A ball screw's fixed bearings sit in a bored block and must be kept from moving out along the screw. This part closes the bore. Datum: the screw's axis at the block's rear face.

- The bearings are 22 mm outside. Their outer rings end 0.2 mm inside the face, and a 16 × 22 × 0.2 mm shim fills that gap. Its thickness is chosen at assembly, so that the cap nips the rings as it seats.
- The turning inner ring is up to 12.5 mm in diameter at the face.
- A locknut, 14 mm in diameter and 5 mm long, is fitted last, from outside, and turns with the screw.
- The block has four M3 threads on a 29 mm circle, at 45° to the horizontal, 7.5 mm deep.
- Thrust is 200 N in work and about 1,000 N if the table is driven against a stop.
- A box stands 28 mm to one side of the axis.
- Needed: 20 a year.

The cap must press on the outer rings only and let the locknut through. An 18 mm bore does both: it overlaps the 22 mm rings by 2 mm all round, and clears the 14 mm nut by 2 mm.

The outside is 36 mm. An M3 button head, 5.7 mm wide on the 29 mm circle, reaches a radius of 17.35 mm, so it still lies on the flat inside the 0.5 mm chamfer. The box is 10 mm away.

At 1,000 N each of the four screws takes 250 N. The 4 mm thickness leaves 6 mm of a 10 mm screw in the block's thread.

It is a simple ring, turned from aluminium 6061-T6, with four 3.4 mm holes drilled in a jig. It has no threads or close fits, so it is anodised all over without masking.

The part in build123d (millimetres):

```python
"""Bearing cap."""

import math
from typing import NamedTuple
from build123d import *

LEAD_IN = 0.5  # chamfer on both edges of the outer face
CAP_D, CAP_BORE, CAP_T, CAP_CIRCLE = 36, 18, 4, 29  # bearing cap
CAP_SCREWS = [(CAP_CIRCLE / 2 * math.cos(math.radians(a)), CAP_CIRCLE / 2 * math.sin(math.radians(a))) for a in (45, 135, 225, 315)]
DOWN = (0, 0, -1)
CLEARANCE = {3: 3.4, 4: 4.5, 5: 5.5, 6: 6.6}
COUNTERBORE = {3: (6, 3.4), 4: (8, 4.4), 5: (10, 5.5), 6: (11, 6.5)}
POINT = math.tan(math.radians(20)) / 2  # height of a 140 degree drill point, in diameters
HANGING = (Align.CENTER, Align.CENTER, Align.MAX)


class Holes(NamedTuple):
    """Like holes that run along way from their mouths. A pilot is the smaller hole that goes on below a thread or a reamed length; a stretch makes a slot."""
    kind: str
    d: float
    depth: float
    way: tuple
    mouths: list
    through: bool = False
    pilot: tuple = None
    counterbore: tuple = None
    lead_in: float = 0
    pitch: float = 0
    stretch: tuple = None


def clearance(m, depth, way, mouths, sunk=False):
    return Holes("drilled", CLEARANCE[m], depth, way, mouths, True, counterbore=COUNTERBORE[m] if sunk else None)


def facing(mouth, way):
    """The place at a mouth whose -z runs along way."""
    return Plane(mouth, z_dir=-Vector(way)).location


def slot_section(slots, grow=0):
    """At the slots' mouths, facing the way they run."""
    stretch, wide = Vector(slots.stretch), slots.d + 2 * grow
    with BuildSketch(*[Plane(mouth, x_dir=stretch, z_dir=slots.way) for mouth in slots.mouths]) as section:
        SlotOverall(wide + stretch.length, wide)
    return section.sketch


def cut_holes(patterns):
    """Cuts each named pattern of holes from the part that is being built."""
    for holes in patterns.values():
        if holes.kind == "slot":
            extrude(slot_section(holes), amount=holes.depth, mode=Mode.SUBTRACT)
            extrude(slot_section(holes, holes.lead_in), amount=holes.lead_in, taper=45, mode=Mode.SUBTRACT)
            continue
        with Locations(*[facing(mouth, holes.way) for mouth in holes.mouths]):
            Cylinder(holes.d / 2, holes.depth, align=HANGING, mode=Mode.SUBTRACT)
            if holes.counterbore:
                Cylinder(holes.counterbore[0] / 2, holes.counterbore[1], align=HANGING, mode=Mode.SUBTRACT)
            if holes.lead_in:
                Cone(holes.d / 2, holes.d / 2 + holes.lead_in, holes.lead_in, align=HANGING, mode=Mode.SUBTRACT)
            if not holes.through and holes.kind in ("drilled", "tapped", "reamed"):
                d, depth = holes.pilot or (holes.d, holes.depth)
                if holes.pilot:
                    Cylinder(d / 2, depth, align=HANGING, mode=Mode.SUBTRACT)
                with Locations((0, 0, -depth)):
                    Cone(0, d / 2, POINT * d, align=HANGING, mode=Mode.SUBTRACT)


CAP_HOLES = {"screws": clearance(3, CAP_T, DOWN, [(x, y, CAP_T) for x, y in CAP_SCREWS])}

with BuildPart() as cap:
    with BuildSketch():
        Circle(CAP_D / 2)
        Circle(CAP_BORE / 2, mode=Mode.SUBTRACT)
    extrude(amount=CAP_T)
    chamfer(cap.edges().group_by(Axis.Z)[-1], LEAD_IN)
    cut_holes(CAP_HOLES)

result = cap.part
```
